We need a shelf for the computer of a machine's control desk, 200 a year. It sits low between the desk's cabinet and its single leg, and it must also tie the lower part of that leg to the cabinet.

Measure x rearward from the front of the cabinet and z from the floor. The cabinet's side wall and the leg face each other 305 mm apart. Both are 1.5 mm sheet steel with rounded upright corners: the wall is flat from x = 3 to 505.5 mm, the leg from 3 to 507 mm. The shelf is fixed to these flat areas.

The computer weighs 6 kg and stands on a base 400 mm deep and 185 mm wide. It is slid in from the front, and its underside should be 150 mm above the floor, out of spilt cutting emulsion.

A channel with its flanges down does both jobs. The upper face stays flush at the front, so the computer slides straight on, and the flanges stiffen the span from cabinet to leg.

The shelf is 305 mm long, to meet both faces, and 500 mm deep. Placed from x = 5 to 505 mm, its ends land wholly on flat metal, clear of the rounded corners. The ends are plain cut edges that can be welded to the wall and the leg, which ties the two together.

It is laser cut and bent from 1.5 mm DC01, with 25 mm flanges at front and rear. Treat the 6 kg as a point load at mid-span: 59 N x 305 / 4 = 4.5 N m. The two flanges alone have a section modulus of 2 x 1.5 x 25² / 6 = 312 mm³, so the stress is about 14 MPa.

Two parallel bends are all the forming it needs. The cut edges are broken by 0.2 mm, and powder coating after welding protects it from the emulsion.

CAD program (OpenSCAD, mm):

```openscad
// Desk shelf. Its origin is the middle of the upper face, 255 mm behind the
// front of the cabinet and 150 mm above the floor; x points rearward, y from
// the cabinet to the leg, z up. CABINET_X, CABINET_Y and LEG_Y are places in
// the whole machine's frame, of which only the differences are used.

$fn = 96;

SHEET = 1.5;
SHEET_BREAK = 0.2;
CABINET_X = [925, 1435];
CABINET_Y = [945, 1495];
LEG_Y = 1800;

half = (CABINET_X[1] - CABINET_X[0]) / 2 - 5;
width = LEG_Y - CABINET_Y[1];
height = 25;
radius = 2 * SHEET;  // outside of the bends
eps = 0.01;

// Outline of the shelf at a depth below its outer skin, closed at the bottom.
module outline(depth, low) {
    hull() {
        for (s = [-1, 1])
            translate([s * (half - radius), -radius])
                circle(r = radius - depth);
        translate([depth - half, -low])
            square([2 * (half - depth), 1]);
    }
}

// Extrusion of an XZ profile along y, centred.
module along_y(length) {
    rotate([90, 0, 0])
        linear_extrude(length, center = true)
            children();
}

// The outer skin with its cut edges broken.
module outside() {
    hull() {
        along_y(width - 2 * SHEET_BREAK)
            outline(0, height - SHEET_BREAK);
        along_y(width)
            outline(SHEET_BREAK, height);
    }
}

// The space under the shelf, flared where the inner cut edges are broken.
module inside() {
    flare = SHEET_BREAK + eps;
    inner = half - SHEET;

    along_y(width + 2 * eps) {
        outline(SHEET, height + eps);
        // lower edges of the flanges
        polygon([
            [-inner - flare, -height - eps],
            [inner + flare, -height - eps],
            [inner - eps, -height + flare],
            [-inner + eps, -height + flare]
        ]);
    }

    // end edges, at the cabinet and at the leg
    for (m = [0, 1])
        mirror([0, m, 0])
            hull() {
                translate([0, width / 2 - flare + eps / 2, 0])
                    along_y(eps)
                        outline(SHEET + eps, height + eps);
                translate([0, width / 2 + eps * 3 / 2, 0])
                    along_y(eps)
                        outline(SHEET - flare, height + eps);
            }
}

module desk_shelf() {
    difference() {
        outside();
        inside();
    }
}

desk_shelf();
```
